- Carries 3 kg on a robot, centred at (0, -72), on a clear area of 200 x 100 mm behind the neck.
- Datum: centre plane x = 0, y forward, floor z = 0.
- Support plate at z = 774, with M4 threads at (±105, -92) and (±105, 50). It is flat over x ±116 from y = -104 to 62, and within x ±62 from y = -112. It is open under the coil (x ±40, y -101 to -39) and round the drive and its leads (within x ±46, y -20 to 18). Four M5 screw heads, 9.5 mm across and 2.75 mm high, stand on it at (±85, 6) and (±85, 34).
- Neck: a round cover at (0, 30), outer radius 56.6 and inner 54.6, ends at z = 782.6. The drive and its leads rise inside it.
- Phone coil: 50 mm across, 5.4 mm deep, fixed at (0, -72), at most 2 mm below the phone.
- Upper body's covers end at z = 766.8: half width 146.5, from y = -151 to 84.
- The lowered screen needs a 25 mm finger gap, so the front edge may reach y = 93 at most.
- Elsewhere: x ±160, y from -190.
- A spilled cup must stay out of the neck. Wiped daily.
- 2,000 a year.

The coil limits the floor to 2 mm, so the stiffness has to come from below. Ribs stand directly on the support plate and frame the coil in a field of 92 x 74.5 mm. Taken as a strip across the shorter way, 30 N in the middle gives 30 × 74.5/4 = 560 N mm, or about 9 MPa. PC-ABS carries that easily and is tough against dropped items. The piece is injection moulded, with the pull straight up.

The floor lies at z = 782 and the rim at 785. Inside the neck an upstand rises to 788, so a spill goes over the rim before it reaches the drive. The upstand's outer radius of 54.1 mm leaves about half a millimetre to the neck.

The outline, 303 x 252 mm, overhangs the body's covers. An inner rib ends just above their edge and narrows the gap there to about 2 mm at most. It is broken for 50 mm ahead of the neck, where a slot about 6 mm wide stays open underneath. The front stops at y = 92 for the screen's finger gap. The M4 screws sit in wells that take rubber plugs.

The part in CadQuery (millimetres):

```python
"""Tray."""

import math
import cadquery as cq

THIN_WALL = 2.0  # tray and neck
THIN_CORNER_R = THIN_WALL / 2
RIB_ROOT_R = 0.6
SIDES = (-1, 1)
COLUMN_Y = 20
TRAY_HALF, TRAY_REAR, TRAY_FRONT, TRAY_FOOT, TRAY_RIM, TRAY_TOP = 151.5, 180, 72, 767, 785, 782
NECK_Y = 30
NECK_R = 56
WELL_FLOOR = 2
CLEAR = {2: 2.4, 2.5: 2.9, 3: 3.4, 4: 4.5, 5: 5.5}
WELL_PLAY = 0.4  # more in a well's hole, to set a shell by
SKIN_STEPS = 8  # a curved band of skin is lofted in this many steps


def both(*points):
    """Each point and its mirror image across the robot."""
    return [(s * p[0], *p[1:]) for p in points for s in SIDES]


TRAY_BRACKET_TOP = 774
TRAY_RIBS = both((46, -62, 0.5, 46), (76, -24, 0.5, 76)) + [(0, -107.5, 46, 0.5), (0, -33, 76, 0.5)]  # x, y, half sizes
TRAY_RIB_GAP = 50  # the rib inside the rim is broken at the neck
TRAY_SCREWS = both((105, -92), (105, 50))
UPSTAND_R, UPSTAND_WALL, UPSTAND_TOP = 52.6, 1.5, TRAY_RIM + 3  # inside the neck; a spill runs over the rim before it reaches the hole


def tan(degrees):
    return math.tan(math.radians(degrees))


def outline(z, inset):
    """The tray's outline at a height, in four quarters."""
    edges = []
    for side, s in ((1, 1), (1, -1), (-1, -1), (-1, 1)):
        depth, n = (TRAY_FRONT, 4) if side > 0 else (TRAY_REAR, 4.5)
        corner = 2 ** (-1 / n)
        handle = 2.1 * corner - 1.07
        shoulder = (16 * corner - 5 - 4 * handle) / 6
        shares = ((1, 0), (1, handle), (shoulder, shoulder), (handle, 1), (0, 1))
        poles = [cq.Vector(s * u * (TRAY_HALF - inset), COLUMN_Y + side * r * (depth - inset), z) for u, r in shares]
        edges.append(cq.Edge.makeBezier(poles[:: side * s]))
    return cq.Wire.assembleEdges(edges)


def slopes(steps, spans):
    """How height and inset run on from step to step, so that the skin never overshoots a step."""
    rates = [[(q - p) / h for p, q in zip(a, b)] for a, b, h in zip(steps, steps[1:], spans)]
    between = [[2 * u * v / (u + v) if u * v > 1e-12 else 0 for u, v in zip(a, b)] for a, b in zip(rates, rates[1:])]
    return [rates[0], *between, rates[-1]]


def along(a, b, climb_a, climb_b, h, t):
    """The height and inset at a share t of the way between two steps."""
    return [
        p * (1 - t) ** 3 + 3 * (p + c * h / 3) * t * (1 - t) ** 2 + 3 * (q - d * h / 3) * t**2 * (1 - t) + q * t**3
        for p, q, c, d in zip(a, b, climb_a, climb_b)
    ]


def tray_body(*steps):
    """A solid on the tray's outline, through (height, inset) steps."""
    if len(steps) == 2:
        return cq.Solid.makeLoft([outline(*step) for step in steps], True)
    spans = [math.dist(a, b) for a, b in zip(steps, steps[1:])]
    climb = slopes(steps, spans)
    faces = [cq.Face.makeFromWires(outline(*step)) for step in (steps[0], steps[-1])]
    for k, h in enumerate(spans):
        sections = [outline(*along(steps[k], steps[k + 1], climb[k], climb[k + 1], h, i / SKIN_STEPS)) for i in range(SKIN_STEPS + 1)]
        band = cq.Solid.makeLoft(sections)
        faces += [face for face in band.Faces() if face.geomType() != "PLANE"]
    return cq.Solid.makeSolid(cq.Shell.makeShell(faces))


def drafted(x, y, half_x, half_y, start, end, degrees):
    """A drafted block that grows from start to end."""
    grow = abs(end - start) * tan(degrees)
    return (
        cq.Workplane("XY", origin=(x, y, start))
        .rect(2 * half_x, 2 * half_y)
        .workplane(offset=end - start)
        .rect(2 * (half_x + grow), 2 * (half_y + grow))
        .loft(ruled=True)
    )


def peg(start, length, d, degrees=0.6):
    """A round boss or hole that widens (or, at a negative angle, narrows) along its way."""
    return cq.Solid.makeCone(d / 2, d / 2 + length * tan(degrees), length, cq.Vector(*start))


def flat(shape, at):
    """The flat faces at that height."""
    return shape.faces("%PLANE").filter(lambda face: abs(face.Center().z - at) < 1e-3)


def ring(shape, at, r):
    """The round edges of about that radius at that height."""
    return shape.edges("%CIRCLE").filter(lambda edge: abs(edge.Center().z - at) < 1e-3 and abs(edge.radius() - r) < 0.2)


TRAY_SEATS = [(x, y, TRAY_BRACKET_TOP) for x, y in TRAY_SCREWS]

under = TRAY_TOP - THIN_WALL

# narrows the gap at the upper shells' edge
rib = (
    cq.Workplane(obj=tray_body((TRAY_FOOT, 6.6), (under + 1, 6.4)))
    .cut(tray_body((TRAY_FOOT - 1, 7.8), (under + 2, 8.05)))
    .cut(drafted(0, NECK_Y + NECK_R, TRAY_RIB_GAP / 2, 20, under + 2, TRAY_FOOT - 1, 1))
)

piece = (
    cq.Workplane(obj=tray_body((TRAY_FOOT, 0), (TRAY_RIM - 4, 0.4), (TRAY_RIM - 1, 1.1), (TRAY_RIM, 2.6)))
    .cut(tray_body((TRAY_TOP, 5.4), (TRAY_TOP + 1, 4.3), (TRAY_RIM + 1, 3.2)))
    .cut(tray_body((TRAY_FOOT - 1, 2.3), (under, 2.7)))
)
piece = flat(piece, under).edges().fillet(THIN_CORNER_R)

piece = piece.union(rib)
rib_root = flat(piece, under).val().innerWires()[0].Edges()
piece = piece.newObject(rib_root).fillet(RIB_ROOT_R)

for x, y, half_x, half_y in TRAY_RIBS:  # they stand on the bracket and carry the load
    piece = piece.union(drafted(x, y, half_x, half_y, TRAY_BRACKET_TOP, under + 1, 0.8))

for p in TRAY_SEATS:
    piece = piece.union(peg(p, under + 1 - p[2], 12))
piece = ring(piece, under, 6).fillet(THIN_CORNER_R)

# the room for the head and the shank of a screw that is sunk in a well
for x, y, z in TRAY_SEATS:
    piece = piece.cut(peg((x, y, z + WELL_FLOOR), 10, 8.4))
    piece = piece.cut(cq.Solid.makeCylinder((CLEAR[4] + WELL_PLAY) / 2, WELL_FLOOR + 1, cq.Vector(x, y, z - 1)))

piece = piece.union(peg((0, NECK_Y, under + 1), UPSTAND_TOP - under - 1, 2 * (UPSTAND_R + UPSTAND_WALL), -0.6))
piece = ring(piece, TRAY_TOP, UPSTAND_R + UPSTAND_WALL).fillet(THIN_CORNER_R)
piece = piece.cut(peg((0, NECK_Y, under - 1), 20, 2 * UPSTAND_R))

result = piece
```
